In a hand-set air regulator this moving valve piece shuts a 7.5 mm seat from below, against supply at up to 15 bar, and carries a 1.2 mm thick rubber ring, moulded and bonded to it, into which the seat sinks 0.2 mm. Measured down from the seat's edge with the valve shut, a 6 mm guide with a 4 x 1.2 mm O-ring starts at 4.5 mm, and a spring of 5.4 mm outside diameter pushes up with 8 N from 11 mm; the room round the valve is 12.4 mm across, and a push rod with a knurled foot, 2.41 mm thick and 3 mm long, opens it 1.5 mm from above. Outlet pressure comes down a 1.2 mm hole in the rod and must reach the space under the guide's seal, so that supply changes hardly move the setting; the air carries condensate and oil at 0 to 45 °C, and we need 50,000 a year.

Outlet pressure under the tail balances most of the seat. The supply acts only on 44 − 28 = 16 mm², so 15 bar gives 1.5 × 16 = 24 N instead of 66 N.

Everything is round about one axis, so it is turned from brass C360 bar, which cuts freely and stands condensate. The 9 mm head backs the rubber 0.75 mm beyond the seat's edge and leaves 1.7 mm all round for air. A 4.5 mm neck, 1.2 mm high, centres the rubber and sets its thickness.

The 5.7 mm tail runs 0.15 mm clear of the guide on each side. It is 8.5 mm long, and the 1.5 mm thick head stays 0.5 mm off the guide when fully open. A groove with a 4 mm root leaves 1.0 mm for the 1.2 mm cord, a 17% squeeze. The 2.4 mm bore grips the rod's foot and runs right through, because it is also the balancing passage; 0.8 mm of wall remains under the groove.

The model, in FreeCAD:

```python
"""Poppet, head up. Heights count from the head's upper face, under the rubber: 1 mm below the seat's edge with the valve shut."""

import FreeCAD as App
import Part
from FreeCAD import Vector

EDGE = 0.3
FINE_GROOVE = 1.6
POPPET_D, POPPET_HEAD, POPPET_L, POPPET_NECK_D, POPPET_BORE, FACE_T = 9, 1.5, 10, 4.5, 2.4, 1.2
GUIDE_D, TAIL_D, TAIL_SEAL_D, TAIL_SEAL_AT = 6, 5.7, 4, 7.5


def revolved(profile):
    """Revolves (radius, height) points about the Z axis."""
    points = [Vector(r, 0, z) for r, z in profile]
    section = Part.Face(Part.makePolygon(points + points[:1]))
    return section.revolve(Vector(0, 0, 0), Vector(0, 0, 1), 360)


def grooved(d, root_d, middle, width):
    """The four corners of a groove, rising."""
    low, high = middle - width / 2, middle + width / 2
    return [(d / 2, low), (root_d / 2, low), (root_d / 2, high), (d / 2, high)]


def poppet_profile():
    """From the tail's end to the head."""
    tail = TAIL_D / 2
    return [(tail - EDGE / 2, -POPPET_L), (tail, EDGE - POPPET_L), (tail, -POPPET_HEAD), (POPPET_D / 2, -POPPET_HEAD)]


poppet = revolved([(0, -POPPET_L), *poppet_profile(), (POPPET_D / 2, 0), (0, 0)])
poppet = poppet.fuse(Part.makeCylinder(POPPET_NECK_D / 2, FACE_T))
poppet = poppet.cut(revolved(grooved(GUIDE_D, TAIL_SEAL_D, -TAIL_SEAL_AT, FINE_GROOVE)))
poppet = poppet.cut(Part.makeCylinder(POPPET_BORE / 2, POPPET_L + FACE_T + 2, Vector(0, 0, -POPPET_L - 1)))

result = poppet.removeSplitter()
Part.show(result)
```
